A combat robot carries its four batteries in a row down the middle of a welded steel frame. This part holds them and ties the front of the frame to the rear. Lengths run rearward from the middle of the front bar, heights up from the frame's underside.

- Front bar: 40 mm fore and aft, between heights 15 and 30.
- Rear tube: front face at 648, heights 0 to 30.
- Batteries: 65 wide, 151 long, 2.5 kg each, on a sponge at height 0; blows of 20 g.
- Battery straps fix to both flanks at 105.5, 260, 414.5 and 569, each with two M4 screws 14 apart at height 17.
- M3 cable clips at the same height: left at 340 and 600, right at 470 and 600.
- Fore-and-aft pull from the claws: up to 9 kN.
- Drive units on either side stand 136 mm apart.
- The floor is 25 mm below the frame, with 5 mm seams.
- One a year.

The part is a tray and a tie at once, so I fold it as a channel from one laser-cut blank of 4 mm S235. Inside it is 68 mm wide, which leaves a battery 1.5 mm a side. The walls rise 30 mm, level with the frame's top.

At 20 g the batteries weigh 10 x 196 = 1.96 kN. Spread over 648 mm that bends the channel by 159 N m, about 75 MPa. The 9 kN pull over 490 mm², at the holes, adds 18 MPa. It comes in by the walls, about 10 mm above the section's centroid, and so bends the channel by 90 N m, another 44 MPa. This stretches the walls' top edges, which batteries pressing down would compress. The worst case is a blow that throws the batteries up against their straps: then all three add, to about 137 MPa, against a yield of 235.

Four millimetres also gives an M4 screw more than five threads, so the flanks are tapped directly, in a jig after folding. The floor hangs below the frame and leaves 21 mm to the ground.

At the front the walls lose their upper 15 mm over 20 mm of length. The channel so reaches under the bar to its middle and can be welded along it. The rear end butts against the tube.

The part in CadQuery (millimetres):

```python
"""Spine. y runs rearward from the middle of the front bar, z up from the floor: the frame's underside is at z = 25."""

import cadquery as cq

LEFT, RIGHT = -1, 1
SIDES = (LEFT, RIGHT)
BATTERY_L = 151
BATTERY_COUNT = 4
BATTERY_FRONT = 30
END_PAD_SQUEEZED = 3.5
BATTERY_PITCH = BATTERY_L + END_PAD_SQUEEZED
BATTERY_YS = [BATTERY_FRONT + BATTERY_L / 2 + BATTERY_PITCH * k for k in range(BATTERY_COUNT)]
TUBE_H = 30
UNDERSIDE = 25  # the frame stands on skids
DECK = UNDERSIDE + TUBE_H
BAR_W = 40
BAR_T = 15
BAR_LAP = BAR_W / 2  # the spine is notched, and reaches under the front bar to its middle
RAIL_END = BATTERY_FRONT + BATTERY_COUNT * BATTERY_PITCH
SPINE_T, SPINE_R, SPINE_INSIDE = 4, 4, 68
SPINE_W = SPINE_INSIDE + 2 * SPINE_T
SPINE_SCREW_Z = 42
HOOP_SCREW_PITCH = 14
HOOP_SCREW_YS = [y + e * HOOP_SCREW_PITCH / 2 for y in BATTERY_YS for e in SIDES]
SPINE_CLIP_YS = {LEFT: [340, 600], RIGHT: [470, 600]}
SPINE_SCREWS = [(s, m, y) for s in SIDES for m, ys in ((4, HOOP_SCREW_YS), (3, SPINE_CLIP_YS[s])) for y in ys]  # side, thread, place


def trough(width, bottom, radius):
    """Bar from bottom up to the deck, with its lower long edges rounded."""
    return (
        cq.Workplane("XY", origin=(0, 0, bottom))
        .box(width, RAIL_END, DECK - bottom, centered=(True, False, False))
        .edges("|Y and <Z")
        .fillet(radius)
    )


spine = trough(SPINE_W, UNDERSIDE - SPINE_T, SPINE_R + SPINE_T).cut(trough(SPINE_INSIDE, UNDERSIDE, SPINE_R))
spine = spine.cut(
    cq.Workplane("XY", origin=(0, 0, DECK - BAR_T)).box(SPINE_W, 2 * BAR_LAP, BAR_T, centered=(True, True, False))
)
for s, m, y in SPINE_SCREWS:
    spine = spine.cut(
        cq.Workplane("YZ", origin=(s * SPINE_W / 2, y, SPINE_SCREW_Z)).circle(m / 2).extrude(-s * SPINE_T)
    )

result = spine
```
